Left part of the shell of a robot's control cabinet, with the door hinged on it. 300 a year.

Datum: lower front left corner, outside.

- The cabinet is 600 mm high and 430 mm deep. The right part is welded on at the back, 220 mm from the left side.
- Top and bottom sheets fit between the sides. Each has a lip 16 mm high along the front.
- A rubber seal on the door, 13 mm wide, presses on the front edge.
- Two 120 mm fans draw air in through the side, centred 128 mm back, 239 and 427 mm up; screws 105 mm apart.
- Three connectors in the back, 65 mm up: M25, M40 and M25, at 57, 122 and 187 mm from the left.
- The equipment panel, 12 kg in all, hangs on four M6 screws; two are here, 34 mm from the left, 142 and 568 mm up.
- Our press brake releases channels with sides under 250 mm.

Side, half the back and a front flange come from one blank of 1.5 mm DC01, which welds and paints well. With three faces in one piece, only the seam in the back is left to weld to the right part. The side is 430 mm deep, but the parts that turn in from it are 220 and 16 mm, so the brake releases it.

The front flange is 16 mm wide and leaves 13 mm of flat beyond the bend, which is the seal's width. It is cut back by 16.2 mm at top and bottom, where the other sheets' lips take over.

All openings are cut by the laser before folding, so they cost no extra set-up. Each fan has a field of 50 slots, 17 × 5 mm: narrow enough to keep fingers out, with enough sheet between them to stay stiff. The connector holes are 0.5 mm over their threads.

CAD program (FreeCAD, mm):

```python
"""Cabinet left. x runs to the right, y to the back, z up; the brief's datum lies at (-527, -832, 270)."""

import FreeCAD as App
import Part
from FreeCAD import Vector

X, Y = Vector(1, 0, 0), Vector(0, 1, 0)
CLEARANCE = {3: 3.4, 4: 4.5, 5: 5.5, 6: 6.6, 8: 9, 10: 11}  # ISO 273 medium

BEAM_Z = 270
CAB_X0, CAB_X1, CAB_Y0, CAB_Y1, CAB_H, CAB_T = -527, -87, -832, -402, 600, 1.5
CAB_TOP, CAB_MID = BEAM_Z + CAB_H, (CAB_X0 + CAB_X1) / 2
LID_LIP = 16
VENT_Y, VENT_Z, VENT_SLOT, VENT_PITCH, VENT_COUNT = -704, (509, 697), (17, 5), (22, 9.2), (5, 10)
SOCKETS = {"Supply gland": (-470, 25), "Press socket": (-405, 40), "Pendant socket": (-340, 25)}  # x, thread
SOCKET_Z = 335
FAN = (120, 25, 105)


def grid(xs, ys, zs):
    return [Vector(x, y, z) for x in xs for y in ys for z in zs]


def pair(middle, apart):
    return [middle - apart / 2, middle + apart / 2]


PANEL_SCREWS = grid([CAB_MID - 372 / 2], [CAB_Y1], (412, 838))
FAN_SCREWS = [h for z in VENT_Z for h in grid([CAB_X0], pair(VENT_Y, FAN[2]), pair(z, FAN[2]))]


def block(x0, x1, y0, y1, z0, z1):
    return Part.makeBox(x1 - x0, y1 - y0, z1 - z0, Vector(x0, y0, z0))


def rounds(starts, way, d):
    """Cylinders that run from just outside each start along way, through the sheet."""
    return [Part.makeCylinder(d / 2, CAB_T + 2, start - way, way) for start in starts]


def bent(x0, x1, y0, y1, r):
    """A block of the cabinet's height with its two upright edges at x0 rounded."""
    box = block(x0, x1, y0, y1, BEAM_Z, CAB_TOP)
    middle = (BEAM_Z + CAB_TOP) / 2
    edges = [e for e in box.Edges
             if abs(e.CenterOfMass.x - x0) < 1e-3 and abs(e.CenterOfMass.z - middle) < 1e-3]
    return box.makeFillet(r, edges)


# folded sheet: back, side wall and front lip
half = bent(CAB_X0, CAB_MID, CAB_Y0, CAB_Y1, 2 * CAB_T)
half = half.cut(bent(CAB_X0 + CAB_T, CAB_MID + 10, CAB_Y0 + CAB_T, CAB_Y1 - CAB_T, CAB_T))
half = half.cut(block(CAB_X0 + LID_LIP, CAB_MID + 10, CAB_Y0 - 1, CAB_Y0 + 2 * CAB_T, BEAM_Z - 1, CAB_TOP + 1))

# room for the lids' lips
half = half.cut([
    block(CAB_X0 - 1, CAB_MID, CAB_Y0 - 1, CAB_Y0 + 2 * CAB_T, BEAM_Z - 1, BEAM_Z + LID_LIP + 0.2),
    block(CAB_X0 - 1, CAB_MID, CAB_Y0 - 1, CAB_Y0 + 2 * CAB_T, CAB_TOP - LID_LIP - 0.2, CAB_TOP + 1),
])

(long, high), (columns, rows) = VENT_SLOT, VENT_COUNT
slots = [block(CAB_X0 - 1, CAB_X0 + CAB_T + 1,
               *pair(VENT_Y + (i - (columns - 1) / 2) * VENT_PITCH[0], long),
               *pair(z + (k - (rows - 1) / 2) * VENT_PITCH[1], high))
         for z in VENT_Z for i in range(columns) for k in range(rows)]
half = half.cut(slots)

holes = []
for x, thread in SOCKETS.values():
    holes += rounds([Vector(x, CAB_Y1, SOCKET_Z)], -Y, thread + 0.5)
holes += rounds(PANEL_SCREWS, -Y, CLEARANCE[6])
holes += rounds(FAN_SCREWS, X, CLEARANCE[4])
half = half.cut(holes)

result = half.removeSplitter()
Part.show(result)
```
